Design the eye that joins a sewn leash to a carabiner's swivel. The leash is 20 mm webbing, 2 mm thick, folded round the eye's lower bar. Measure downward from the flat underside of the carabiner's frame, whose round boss is 10.4 mm across. A 5 mm steel pin comes down from it, and a loose washer, 8.5 mm across, sits on the pin with its upper face at 5.7 mm. The eye hangs on that washer and turns freely round the pin, with 0.4 to 0.8 mm of end play. The washer's retainer and the pin's tail reach down to 9.4 mm, and the webbing must pass below them. Keep within 25 mm below the frame and 35 mm wide. Breaking load 3.9 kN; a 1 kN lunge leaves no bend. Rain and salt. 100,000 a year.

The eye is a closed loop, loaded in the middle of its top by the pin and along its lower bar by the webbing. I forge it in aluminium 7075-T6, pierce the window, face and drill the boss, and anodise it.

The boss is 5.1 mm high, which leaves 0.6 mm of end play, and 10.4 mm wide, to match the frame. Beside the 5.2 mm hole, 5.2 mm of width remains. The limbs, 25 mm apart, are slimmer than the boss and can't hold its ends rigid, so I take it as a beam resting on them: at 1 kN it sees at most 1,000 × 25 / 4 = 6.3 N m, about 280 MPa. The limbs see at most what rigid ends would, 1,000 × 25 / 8 = 3.1 N m: 260 MPa with their modulus of 12 mm³. Both are a little over half the yield of about 500 MPa. At 3.9 kN it bends; that it holds needs a pull test.

The window is 20.4 mm wide for the webbing and 11.2 mm high, with 7.5 mm between bar and pin. Limbs and bar are about 4.6 by 5 mm, with rounded edges that don't cut the fabric.

The part in FreeCAD (millimetres):

```python
"""Swivel eye. Origin: under the middle of the lower bar, z up; the frame's underside is at z = 21.5."""

from math import cos, radians, tan
import FreeCAD as App
import Part
from FreeCAD import Vector

DRAFT = 5
CROWN = 0.55  # share of a forged bar's width that lies inside its bevel
BOSS_D = 10.4
SWIVEL_HOLE = 5.2
EYE_SECTIONS = [
    (0.0, 15.4, 0.0, 21.3, 10.4, 10.2, 0.9),
    (2.4, 15.4, 2.4, 21.3, 9.2, 9.0, 0.9),
    (4.8, 15.7, 5.2, 21.1, 6.4, 6.1, 1.1),
    (7.1, 15.7, 8.7, 20.6, 5.2, 4.8, 1.3),
    (8.6, 14.8, 12.0, 18.1, 5.0, 4.6, 1.3),
    (9.6, 12.2, 13.9, 13.4, 5.0, 4.6, 1.3),
    (10.2, 8.8, 14.8, 8.4, 5.0, 4.6, 1.3),
    (9.9, 6.5, 13.9, 4.0, 5.0, 4.6, 1.3),
    (8.2, 5.3, 10.2, 1.0, 5.0, 4.6, 1.3),
    (4.5, 4.8, 5.0, 0.2, 5.0, 4.6, 1.3),
    (0.0, 4.6, 0.0, 0.0, 5.0, 4.6, 1.3),
]
EYE_SEAT = 15.8
EYE_TOP = 20.9
EYE_SEAT_W = 16
EYE_SEAT_R = 2.5


def bar_section(xi, zi, xo, zo, crown, edge, radius):
    """A forged bar's section: drafted from the parting plane, and bevelled toward its outer edge."""
    inner = Vector(xi, 0, zi)
    across = Vector(xo - xi, 0, zo - zi)
    width, slope = across.Length, tan(radians(DRAFT)) / 2
    # corners as x, y and fillet radius
    corners = [
        (0, 0, 0),
        (slope * crown, crown / 2, 1.2 * radius),
        (CROWN * width, crown / 2, width / 2),
        (width - slope * edge, edge / 2, radius),
        (width, 0, 0),
    ]
    corners += [(x, -y, r) for x, y, r in corners[3:0:-1]]

    points = [inner + across * (x / width) + Vector(0, y, 0) for x, y, r in corners]
    radii = [r for x, y, r in corners]
    edges = []
    last = inner
    for before, corner, after, r in zip(points, points[1:], points[2:] + points[:1], radii[1:]):
        arriving = (corner - before).normalize()
        leaving = (after - corner).normalize()
        half_turn = arriving.getAngle(leaving) / 2
        reach = r * tan(half_turn)
        start, end = corner - arriving * reach, corner + leaving * reach
        edges.append(Part.LineSegment(last, start).toShape())
        if r:
            weight = 2 * cos(half_turn)
            middle = (start + end + corner * weight) * (1 / (2 + weight))
            edges.append(Part.Arc(start, middle, end).toShape())
        last = end
    edges.append(Part.LineSegment(last, inner).toShape())
    return Part.Wire(edges)


def faired(rows):
    """The sections of the rows, and one between each two on the curve through their neighbours."""
    first, last = ([3 * a - 3 * b + c for a, b, c in zip(*three)] for three in (rows[:3], rows[:-4:-1]))
    run, sections = [first, *rows, last], [bar_section(*rows[0])]
    for four in zip(run, run[1:], run[2:], run[3:]):
        sections += [bar_section(*((9 * (b + c) - a - d) / 16 for a, b, c, d in zip(*four))), bar_section(*four[2])]
    return sections


def eye_forging():
    left = [(-xi, zi, -xo, zo, *rest) for xi, zi, xo, zo, *rest in EYE_SECTIONS]
    sections = faired([left[2], left[1], *EYE_SECTIONS, left[-2], left[-3]])[2:-2]
    right_side = Part.makeBox(60, 60, 100, Vector(0, -30, -50))
    right = Part.makeLoft(sections, True, False, False, 8).common(right_side)
    return right.fuse(right.mirror(Vector(0, 0, 0), Vector(1, 0, 0)))


forging = eye_forging()

# both faces of the boss
seat = Part.makeBox(EYE_SEAT_W, 2 * BOSS_D, 6, Vector(-EYE_SEAT_W / 2, -BOSS_D, EYE_SEAT - 6))
along_y = [
    e for e in seat.Edges
    if abs(e.Vertexes[0].Point.y - e.Vertexes[1].Point.y) > BOSS_D
]
seat = seat.makeFillet(EYE_SEAT_R, along_y)
top = Part.makeBox(24, 2 * BOSS_D, 2, Vector(-12, -BOSS_D, EYE_TOP))
swivel_hole = Part.makeCylinder(SWIVEL_HOLE / 2, EYE_TOP - EYE_SEAT + 1, Vector(0, 0, EYE_SEAT - 1))

result = forging.cut(seat).cut(top).cut(swivel_hole)
Part.show(result)
```
